Four of these lead disinfectant mist away from the top of a robot's mist pipe, so 2,000 are needed a year. Each is cemented into a PVC socket with a bore of 25.15 mm, 18 mm deep, that ends on a ledge with a 22 mm hole. The ledge lies 45 mm from the pipe's axis, and the socket points outward and 16° upward. About 3.4 litres of air a second share the four ways, and the mist should be carried clear of the robot's top without the outlets reaching more than 190 mm from the pipe's axis, where the robot's sides are. A knock of 20 N at the free end must do no harm.

A stock size does everything here: PVC pipe of 25 x 1.5 mm, sawn square to length. It needs no tooling, and the cement that holds the socket holds it too.

Its 22 mm bore matches the hole in the ledge, so there is no step for droplets to gather on. Four such bores give 1,520 mm², and the air leaves at about 2.2 m/s, slow enough to carry fine mist gently.

At 135 mm long, 18 of them in the socket, the tube's outermost edge comes 178 mm from the pipe's axis. That stays 12 mm inside the limit.

A 20 N knock at the end acts on 117 mm of free tube. The bending stress is 20 x 117 / 614 = 3.8 MPa, far below what PVC bears. Because the tube rises outward, condensate runs back inside and does not drip from its end.

The model, in FreeCAD:

```python
"""Outlet."""

import FreeCAD as App
import Part
from FreeCAD import Vector

OUTLET_D = 25
OUTLET_WALL = 1.5
OUTLET_L = 135

d = OUTLET_D
wall = OUTLET_WALL
length = OUTLET_L

pipe = Part.makeCylinder(d / 2, length)
pipe = pipe.cut(Part.makeCylinder(d / 2 - wall, length))

result = pipe
Part.show(result)
```
